This block is the knuckle of a powered hand: it joins the index and middle fingers to the drive's casing. All sizes start from the knuckle axis, with x along it, y toward the palm and z toward the fingertips.

The casing is 21.2 mm wide; its back lies at y = −5.75 and its end at z = −10, with M2.5 threads in the back at x ±7.6, z −14. A 14.9 mm plunger on the line y = 4 rises out of it to z = −5.4, with a 4 mm cross pin, 36 mm long, at z = −9. On the +x side a lug beside the plunger rises as high and reaches x = 10.2, and a wing 2.75 mm thick runs on from the casing, flush with its back. The casing's end is bevelled by 1.2 mm at x = −10.6, which clears a milled corner of up to 1.2 mm radius.

The fingers share one piece, whose side plates stand at |x| 2.7 to 5.0 and 13.7 to 16, on a 4 mm pin. They close by 90°. Each finger also has a 2.5 mm thick link at x ±9.35, anchored by a 2.5 mm pin at y −1.1, z 4.7.

A hard pinch pulls one anchor with 570 N and presses the block toward the casing with 690 N. The back cover needs an M2 side screw at y −4.5, z −13.5, on the index finger's side, where its boss bears at x = −13.6. Make 12 a year.

Two forks, each 8.5 mm wide, fit between the finger's side plates with 0.1 mm a side. Each is slotted 2.7 mm wide for its link. The knuckle pin and the anchor pins are pressed into bores that cross both forks, so their spacing is fixed in one setting.

The main question is how 690 N gets into the casing. Two M2.5 screws in shear would be a poor answer. A lip 1.7 mm deep therefore rests on the casing's end and takes the push with about 20 MPa. The screws hold the 3.25 mm foot against the casing's back, and are countersunk. They are spared the shear, but not the tipping: the push comes down 4.9 mm palmward of the lip's middle, and the anchor's pull passes up to 4.8 mm from the knuckle axis. That makes 690 × 4.9 + 570 × 4.8 = 6.1 N·m at most, which the screws take 4 mm below the casing's edge, with 760 N or 225 MPa each. They must be tightened to about 1 kN each, so that the foot stays shut.

Above the lip the block is cut away up to z = −4.9, which leaves the plunger 0.5 mm at the top of its travel. The palm side is hollowed for the cross pin. On one side a 3 mm wall runs down beside the casing and takes the cover's screw.

I mill it from 7075 aluminium.

The model, in build123d:

```python
"""Knuckle block. A fork for the link of the index finger and one for the middle finger's; its lip bears on the end of the casing.

The block is drawn from the knuckle axis. CASING_Y, CASING_Z, KNUCKLE and the places of the screws are (y, z) or (x, z) from the hand's origin, which lies at y 4, z -89 from that axis."""

from math import acos, atan2, cos, hypot, pi, radians, sin, tan
from build123d import *

PRESS = 0.02
CLEAR = {1.6: 1.8, 2: 2.2, 2.5: 2.7, 3: 3.2}
CASING_X = 10.6
CASING_Y = 9.75
CASING_Z = (22.2, 79)
KNUCKLE = (-4, 89)
ANCHOR = (-1.1, 4.7)
FINGER_WIDTH = 13.3
FINGER_PITCH = 18.7
SIDE_PLATE = 2.3
LINK_WIDTH = 2.5
LINK_PIN_D = 2.5
BLOCK_SCREWS = [(-7.6, 75), (7.6, 75)]
BACK_SIDE_SCREW = (-8.5, 75.5)
X = Vector(1, 0, 0)
Y = Vector(0, 1, 0)
CUT = Mode.SUBTRACT


def outline(points):
    """A polygon; a third number rounds that corner."""
    corners = []
    for k, (x, y, *r) in enumerate(points):
        here = Vector(x, y)
        back, on = ((Vector(*points[i % len(points)][:2]) - here).normalized() for i in (k - 1, k + 1))
        half = acos(max(-1, back.dot(on))) / 2
        corners.append([here + back * (r[0] / tan(half)), here + (back + on).normalized() * (r[0] / sin(half) - r[0]), here + on * (r[0] / tan(half))] if r and r[0] else [here])
    return closed(corners)


def belt(circles):
    """The outline of a belt laid anticlockwise round circles (x, y, r); a negative radius presses it in from outside."""
    ways = [atan2(b[1] - a[1], b[0] - a[0]) - acos((a[2] - b[2]) / hypot(b[0] - a[0], b[1] - a[1])) for a, b in zip(circles, circles[1:] + circles[:1])]
    corners = []
    for k, (x, y, r) in enumerate(circles):
        sweep = (ways[k] - ways[k - 1]) % (2 * pi) - (2 * pi if r < 0 else 0)
        corners.append([Vector(x + r * cos(ways[k - 1] + sweep * f), y + r * sin(ways[k - 1] + sweep * f)) for f in ((0, 0.5, 1) if r else (0,))])
    return closed(corners)


def closed(corners):
    edges = []
    for corner, following in zip(corners, corners[1:] + corners[:1]):
        if len(corner) == 3:
            edges.append(Edge.make_three_point_arc(*corner))
        if (corner[-1] - following[0]).length > 1e-6:
            edges.append(Edge.make_line(corner[-1], following[0]))
    return Face(Wire(edges))


def square(x0, x1, y0, y1, r=0):
    return outline([(x0, y0, r), (x1, y0, r), (x1, y1, r), (x0, y1, r)])


def sheet_plane(axis, lo, hi):
    """Sketches are drawn in (y, z) across x, in (x, z) across y and in (x, y) across z."""
    return {"x": Plane.YZ.offset(lo), "y": Plane.XZ.offset(-hi), "z": Plane.XY.offset(lo)}[axis]


def slab(sketches, axis, lo, hi, mode=Mode.ADD, at=Location()):
    """Extrudes sketches between two stations on an axis."""
    plane = at * sheet_plane(axis, *sorted((lo, hi))).location
    extrude([plane * face for face in (sketches if isinstance(sketches, list) else [sketches])], abs(hi - lo), dir=Plane(plane).z_dir, mode=mode)


def block(x0, x1, y0, y1, z0, z1, mode=Mode.ADD, at=Location()):
    slab(square(x0, x1, y0, y1), "z", z0, z1, mode, at)


def turn(profile, mode=Mode.ADD, at=(Location(),)):
    """Revolves a profile of (diameter, z) about z; a third number chamfers that corner."""
    points = []
    for k, (d, z, *c) in enumerate(profile):
        here = Vector(d / 2, z)
        neighbours = [Vector(profile[i % len(profile)][0] / 2, profile[i % len(profile)][1]) for i in (k - 1, k + 1)]
        points += [here + (other - here).normalized() * c[0] for other in neighbours] if c and c[0] else [here]
    solid = Solid.revolve(Plane.XZ * outline([(p.X, p.Y) for p in points]), 360, Axis.Z)
    add([place * solid for place in at], mode=mode)


def facing(point, way):
    return Plane(Vector(*point), z_dir=way).location


def holes(d, mouths, way, depth, blind=False, lead=0, at=Location()):
    """Drills from each mouth; a blind hole ends in the drill's point, and lead is the chamfer at the mouth."""
    mouth = [(d + 2 * lead, 0), (d, lead)] if lead else [(d, 0)]
    turn([(0, 0), *mouth, (d, depth), (0, depth + blind * d / 2 * tan(radians(20)))], CUT, [at * facing(p, way) for p in mouths])


def countersunk(d, mouths, way, depth, at=Location()):
    holes(CLEAR[d], mouths, way, depth, lead=(2.24 * d - CLEAR[d]) / 2, at=at)


back, lip = -CASING_Y - KNUCKLE[0], CASING_Z[1] - KNUCKLE[1]
outer = (FINGER_PITCH + FINGER_WIDTH) / 2 - SIDE_PLATE - 0.1
with BuildPart() as knuckle:
    slab(belt([(0, 0, 4.8), (ANCHOR[0], ANCHOR[1] + 0.1, 3), (back - 0.25, 4, 3), (back - 3.25, -17.5, 0), (1.4, -17.5, 0), (3.4, -7.5, -2)]), "x", -outer, outer)
    block(-CASING_X, outer, back, 10, -20, lip, CUT)
    block(-CASING_X, CASING_X, back + 1.7, 10, lip, -4.9, CUT)
    block(outer - FINGER_PITCH, FINGER_PITCH - outer, -15, 10, -5.8, 10, CUT)
    for side in (-1, 1):
        block(side * (FINGER_PITCH - LINK_WIDTH - 0.2) / 2, side * (FINGER_PITCH + LINK_WIDTH + 0.2) / 2, -15, 10, 0.6, 10, CUT)
    holes(4 - PRESS, [(-20, 0, 0)], X, 40)
    holes(LINK_PIN_D - PRESS, [(-20, *ANCHOR)], X, 40)
    countersunk(2.5, [(x, back - 3.25, z - KNUCKLE[1]) for x, z in BLOCK_SCREWS], Y, 3.25)
    holes(2, [(-outer, BACK_SIDE_SCREW[0] - KNUCKLE[0], BACK_SIDE_SCREW[1] - KNUCKLE[1])], X, outer - CASING_X)

result = knuckle.part
```
